The battery of a toy quadcopter must not rattle or shift in flight, yet it has to slide in and out by hand. Above it is a pocket 18.6 mm long and 6.6 mm wide, with 0.5 mm corners. The pocket's roof is 1.4 mm above the battery, and its rim 0.7 mm above.

Design what goes between. It should press the 10.5 g battery down with 5 to 10 N and make up for packs that vary a little in thickness. The battery enters lengthwise from the rear and must not drag the piece out of its pocket. Quantity: 200,000 a year.

A soft spring with a long, flat force is wanted, and foam gives that for next to nothing. It is self-adhesive and cut on a steel-rule die.

At 2 mm thick it is squeezed by 30% in the 1.4 mm gap. The outline is 18 x 6 mm, so it drops into the pocket with 0.3 mm all round. Its area is about 102 mm², and 7 N then asks for a foam of about 0.07 N/mm² at that squeeze; the grade must be checked on samples.

The rear end narrows from 6 to 3 mm over the last 4 mm. The battery meets little foam at first and more as it goes in, which lowers the push on the leading edge. Bare foam is still not enough: its friction coefficient on the pouch can reach about 1, so at 7 N the sliding battery would drag at the pad with about 7 N. The foam is therefore bought with a slick film on the face toward the battery: 0.05 mm PET, counted in the 2 mm. At a coefficient of about 0.3 the drag falls to some 2 N. The model below shows foam and film as one piece 2 mm thick, with the film's face at z = 0. Corners have a 1 mm radius to suit the bent steel rule.

The part in CadQuery (millimetres):

```python
"""Battery pad."""

import cadquery as cq

PAD = (18, 6, 2)  # foam, faced at z = 0 with 0.05 mm PET film on which the battery slides
PAD_NOSE = (4, 1.5)  # its rear end narrows, so that the pack meets it by degrees
DIE_R = 1


def pad_outline():
    half = [(PAD[0] / 2, PAD[1] / 2), (PAD_NOSE[0] - PAD[0] / 2, PAD[1] / 2), (-PAD[0] / 2, PAD_NOSE[1])]
    return [*half, *((x, -y) for x, y in half[::-1])]


pad = (
    cq.Workplane("XY")
    .polyline(pad_outline())
    .close()
    .extrude(PAD[2])
    .edges("|Z")
    .fillet(DIE_R)
)

result = pad
```
